Between a battery contactor and a measuring shunt, 125 A at 58 V has to cross from one insulating post to the next. The posts' M6 threads are 29 mm apart and their tops level. Over the first, the contactor's blade is bolted down from above, at right angles to the line of the posts; over the second, the shunt's blade continues along that line. Both blades are 20 mm wide, 3 mm thick and end 10 mm past their bolts. Indoor use, with 2,000 needed a year.

A plain flat strip is enough, since both posts are level and both blades lie on top. I make it 49 x 20 x 3 mm in copper: as wide as the blades, and 10 mm past each bolt, so each joint has the blade's full contact area.

The section beside a 6.6 mm bolt hole is 13.4 x 3 = 40.2 mm², which gives 3.1 A/mm² at 125 A. The corners have a 3 mm radius. It is laser cut, tumbled and tinned to keep the joint faces from oxidising.

The part in CadQuery (millimetres):

```python
"""Shunt link, drawn where it sits in its rectifier shelf, not from a post.
The contactor's post is at x = -164 and the shunt's at x = -135, both at y = 130; their tops are at z = 70.2."""

import cadquery as cq

T = 1.0
T_FRAME = 2  # thickness of the deck, the sheet that the posts stand on
CLEAR = {3: 3.6, 4: 4.5, 6: 6.6}
MODULE_H = 41.5
DECK_Z = T + MODULE_H + 0.7
DECK_TOP = DECK_Z + T_FRAME
T_BAR = 3
LINK_W = 20
POST_H = 25
BAR_END = 10
BAR_Z = DECK_TOP + POST_H
LINK_X = -164
BUS_X = -50
SHUNT_Y = 130
SHUNT_L = 85

JOINTS_XY = [(LINK_X, SHUNT_Y), (BUS_X - SHUNT_L, SHUNT_Y)]

link = (
    cq.Workplane("XY", origin=(LINK_X - BAR_END, SHUNT_Y - LINK_W / 2, BAR_Z))
    .box(BUS_X - SHUNT_L - LINK_X + 2 * BAR_END, LINK_W, T_BAR, centered=False)
    .edges("|Z")
    .fillet(3)
    .faces(">Z")
    .workplane(origin=(0, 0, 0))
    .pushPoints(JOINTS_XY)
    .hole(CLEAR[6])
)

result = link
```
